The left upright of a robot's top structure carries half of a 10 kg shelf load and one pivot of a tilting display. Datum: ground point amid the wheels, x right, y forward. It stands at z 115 against two steel lugs whose faces are at x -89, with M3 threads at y -58 and 11, z 123. The shelf, 1.5 mm thick, has its underside at z 201.5 and its rear edge at y -66, with a 1.5 mm strip on that edge; both run out past the upright. Shelf screws are M3 at x -79, y -38, 46 and 130. A tray fixes at y -83, z 187, and a cross rail at y 121 and 133, z 184. The display turns about y -83.5, z 207.5, in a bush with a 6 mm sleeve. A scanner looks out at z 124, ahead of y 85. 100 a year.

The foot is short and the shelf long, so the plate is a Y: a stem on the lugs, an arm forward under the shelf and a head behind it for the pivot. The arm stays above z 160 ahead of y 58, clear of the scanner's view.

It is 3 mm 6061-T4, laser-cut and bent, with the holes drilled in a jig and black powder on top. If half the load, 49 N, sat on the front shelf screw, the web under the slot in the arm, 19 mm at y 64 and 10 mm at y 107, would see 49 x 66/184 = 18 MPa and 49 x 23/50 = 23 MPa even alone, which is little. The thickness is there for sideways stiffness, and a large window takes out metal that does little.

The bend sets the slot's height, z 182 to 186. Its upper edge is 9.5 mm below the bend's start, or about 13 mm from the bend line in the flat, where a usual 24 mm die is open for 12 mm. With the slot 6 mm higher, that edge would be only about 7 mm from the line, and bending would pull the slot out of shape.

A flange bent inward at the top carries the shelf and has three M3 threads. Behind it, a notch in the head takes the shelf's rear edge and its strip, with 0.5 mm over them, so the shelf can be wider than the brackets. The pivot hole is 5.9 mm, so the bush's sleeve presses in.

The part in CadQuery (millimetres):

```python
"""Bracket left."""

import cadquery as cq

CLEAR = {2: 2.4, 2.2: 2.5, 2.5: 2.9, 3: 3.4, 4: 4.5}
ENGRAVED = 0.3  # width and depth of a seam that the laser marks
TOP_Z = 115
NOTCH_PLAY = 0.5
BRACKET_T, BRACKET_X, BRACKET_FLANGE_Y, BRACKET_FLANGE_X, BRACKET_NOSE = 3, 92, (-51, 143), 73, 143
FOOT_LUGS = (-58, 11)
FOOT_LUG_Z = 123
BRACKET_WINDOW_TOP = 179
BRACKET_SEAM_Y, BRACKET_SEAM_Z = -52.5, (BRACKET_WINDOW_TOP, 193.5)
SHELF_T = 1.5
SHELF_Z = 201.5
SHELF_Y = (-66, 165)
STOP_T = 1.5
PIVOT_Y = -83.5
PIVOT_Z = 207.5
PIVOT_HOLE = 5.9

BRACKET_SCREWS = [(y, FOOT_LUG_Z) for y in FOOT_LUGS]
CROSS_SCREWS = [(121, 184)]
NOSE_SCREWS = [(133, 184)]
SHELF_SCREWS = [(-79, y) for y in (-38, 46, 130)]
TRAY_SCREWS = [(-83, 187)]
PIVOT = [(PIVOT_Y, PIVOT_Z)]


def outline(*corners):
    """A flat face through corners (u, v), or (u, v, radius) for a rounded one."""
    points = [c[:2] for c in corners]
    sketch = cq.Sketch().polygon(points + points[:1])
    for u, v, radius in (c for c in corners if len(c) == 3):
        sketch = sketch.reset().vertices(cq.selectors.NearestToPointSelector((u, v, 0))).fillet(radius)
    return sketch.reset()


def make_bracket_left():
    """Y-shaped side plate: its flange carries the shelf, its head the display's pivot."""
    t, (y0, y1) = BRACKET_T, BRACKET_FLANGE_Y
    root, high, notch, slot = BRACKET_X - 2 * t, SHELF_Z - 2 * t, SHELF_Y[0] - NOTCH_PLAY, SHELF_Z + SHELF_T + STOP_T + NOTCH_PLAY
    profile = outline(
        (17, TOP_Z, 2), (17, 128, 2), (10, 132, 2), (17, 148, 1.5), (56, 156.5, 1.5), (58, 161.5, 1.5), (114, 173.5, 3), (BRACKET_NOSE, 175.5, 2),
        (y1, high), (y0, high), (y0, high - 2), (y0 - 3, high - 2), (y0 - 3, SHELF_Z), (notch, SHELF_Z), (notch, slot), (-57, slot),
        (-56.5, 207, 1), (-69.5, 219, 2), (-86.5, 219, 2), (-99, 209.5, 2), (-99, 158.5, 2), (-71.5, 127.5, 2), (-71.5, 121, 2), (-65, TOP_Z, 2),
    )
    window = outline(
        (-9, 140, 2), (-52, 140, 2), (-77, 167.5, 2), (-77, 184, 2), (-72, 188.5, 2), (-68, 188.5, 2),
        (-60, BRACKET_WINDOW_TOP, 2), (44, BRACKET_WINDOW_TOP, 1), (44, 175.5, 1), (3.5, 167, 2),
    )
    # low enough to stay off the die's opening when the flange is bent
    opening = cq.Sketch().push([(85.5, 184)]).rect(46, 4).reset().vertices().fillet(1.5).reset()

    side = cq.Workplane("YZ", origin=(-BRACKET_X, 0, 0))
    plate = (
        side.placeSketch(profile).extrude(t)
        .cut(side.placeSketch(window).extrude(t, combine=False))
        .cut(side.placeSketch(opening).extrude(t, combine=False))
        .pushPoints([(-72, 203.5), (-58.5, 196.5)]).circle(1.5).cutBlind(t)
        .pushPoints(BRACKET_SCREWS + CROSS_SCREWS + NOSE_SCREWS + TRAY_SCREWS).circle(CLEAR[3] / 2).cutBlind(t)
        .pushPoints(PIVOT).circle(PIVOT_HOLE / 2).cutBlind(t)
    )
    flange = (
        cq.Workplane("XY", origin=(-root, y0, SHELF_Z - t))
        .box(root - BRACKET_FLANGE_X, y1 - y0, t, centered=False)
        .edges("|Z and >X").fillet(3)
    )
    bend = (
        cq.Workplane("XY", origin=(-root, y0, high))
        .moveTo(-2 * t, 0).rect(t, y1 - y0, centered=False)
        .revolve(90, (0, 0, 0), (0, 1, 0))
    )
    shelf_holes = (
        cq.Workplane("XY", origin=(0, 0, SHELF_Z - t))
        .pushPoints(SHELF_SCREWS).circle(3 / 2).extrude(t)
    )
    seam = (
        cq.Workplane("XY", origin=(-BRACKET_X, BRACKET_SEAM_Y - ENGRAVED / 2, BRACKET_SEAM_Z[0]))
        .box(ENGRAVED, ENGRAVED, BRACKET_SEAM_Z[1] - BRACKET_SEAM_Z[0], centered=False)
    )
    return plate.union(bend).union(flange).cut(shelf_holes).cut(seam)


result = make_bracket_left()
```
